A heated plate warms a loose metal block, 140 x 50 mm, that stands on it. Datum: the middle of the plate's underside; x along, y across, z up.

- Hold a cartridge heater, 10 x 130 mm, 150 W, entering at the left end at y 0.
- Hold a thermal fuse, 6 x 22 mm, at the left end at y 11, and a sensor, 6 x 30 mm, at the right end at y −11.
- All three lie at z 8.5, and their sheaths stand 2 mm out of the end faces.
- End plates fix with M3 screws at z 8.5: y 19 and −10 on the left, −19 and 10 on the right.
- Supports have M3 studs at (±40, ±17) that enter 5.1 mm. An M4 earth screw enters 5.4 mm at (−22, 15).
- Height is at most 18 mm.
- Service must be able to remove a seized heater.
- It runs at up to 145 °C and carries 100 N. 1,500 a year.

Heat has to spread from one 10 mm cartridge over the whole of a 140 x 50 mm face, so the plate is aluminium 6061. It is milled from bar, because the top must be flat where the block rests.

At 16 mm thick, the heater's bore leaves 2.5 mm of metal above it and 3.5 mm below. The bore is reamed to 10 mm for close contact and is 128.5 mm deep. With 2 mm of sheath outside, that leaves 0.5 mm spare for the heater's length. A 9.5 mm hole continues to the far end, so a drift can push out a seized heater while the step still locates a new one.

Fuse and sensor lie in 6.1 mm bores, 20.5 and 28.5 mm deep, with room for thermal paste.

The support threads are 8 mm deep and the earth thread 9 mm, so no screw bottoms. Each end has two M3 threads, 7.5 mm deep.

CAD program (CadQuery, mm):

```python
"""Bed."""

import math
import cadquery as cq

BLOCK_L = 140
BLOCK_W = 50
BLOCK_EDGE = 0.6
POINT = 118  # drills
PILLARS = [(x, y) for x in (-40, 40) for y in (-17, 17)]
BED_H = 16
BED_AXIS = 8.5
# the bed's right end; the left one is the same, turned half round
RIGHT = cq.Plane(origin=(BLOCK_L / 2, 0, 0), xDir=(0, 1, 0), normal=(1, 0, 0))
LEFT = cq.Plane(origin=(-BLOCK_L / 2, 0, 0), xDir=(0, -1, 0), normal=(-1, 0, 0))
HEATER = dict(end=LEFT, across=0, d=10, length=130, bore=10)
FUSE = dict(end=LEFT, across=-11, d=6, length=22, bore=6.1)  # fuse and sensor lie free in thermal paste
SENSOR = dict(FUSE, end=RIGHT, length=30)
STAND_OUT, SPARE, PUSH_OUT = 2, 0.5, 9.5  # the sheaths stand out of the end faces; the heater's bore runs on past a step, to drive it out
KEEPER_SCREWS = [(-19, BED_AXIS), (10, BED_AXIS)]
KEEPER_TAP = 7.5
BOND = (-22, 15)
BED_TAPS = [(PILLARS, 3, 8), ([BOND], 4, 9)]  # places, thread, depth
TAP_DRILL, TAP_ROOM = {3: 2.5, 4: 3.3}, 1.2


def drill_tip(d):
    return d / 2 / math.tan(math.radians(POINT / 2))


def turned(*points):
    """A solid of revolution about z, from (radius, z) corners."""
    return cq.Workplane("XZ").polyline(points).close().revolve(360, (0, 0, 0), (0, 1, 0))


def drilled(d, depth):
    """The room that a drill leaves below z = 0, at full diameter to depth."""
    return turned((0, 0), (0, -depth - drill_tip(d)), (d / 2, -depth), (d / 2, 0))


def tapped(d, depth):
    drill = TAP_DRILL[d]
    bottom = depth + TAP_ROOM
    return turned(
        (0, 0),
        (0, -bottom - drill_tip(drill)),
        (drill / 2, -bottom),
        (drill / 2, -depth),
        (d / 2, -depth),
        (d / 2, 0),
    )


def placed(tool, plane, places):
    """Copies of a tool at places on a plane."""
    shape = tool.val()
    return cq.Workplane(plane).pushPoints(places).eachpoint(lambda loc: shape.moved(loc), True)


def bore_depth(cartridge):
    return cartridge["length"] - STAND_OUT + SPARE


bed = (
    cq.Workplane("XY")
    .box(BLOCK_L, BLOCK_W, BED_H, centered=(True, True, False))
    .edges("|Z")
    .chamfer(BLOCK_EDGE)
)
for places, d, depth in BED_TAPS:
    upward = tapped(d, depth).rotate((0, 0, 0), (1, 0, 0), 180)
    bed = bed.cut(placed(upward, cq.Plane.XY(), places))
for end in (RIGHT, LEFT):
    bed = bed.cut(placed(tapped(3, KEEPER_TAP), end, KEEPER_SCREWS))
for cartridge in (FUSE, SENSOR):
    bore = drilled(cartridge["bore"], bore_depth(cartridge))
    bed = bed.cut(placed(bore, cartridge["end"], [(cartridge["across"], BED_AXIS)]))
bed = (
    bed.faces("<X")
    .workplane(origin=(0, HEATER["across"], BED_AXIS))
    .cboreHole(PUSH_OUT, HEATER["bore"], bore_depth(HEATER))
)

result = bed
```
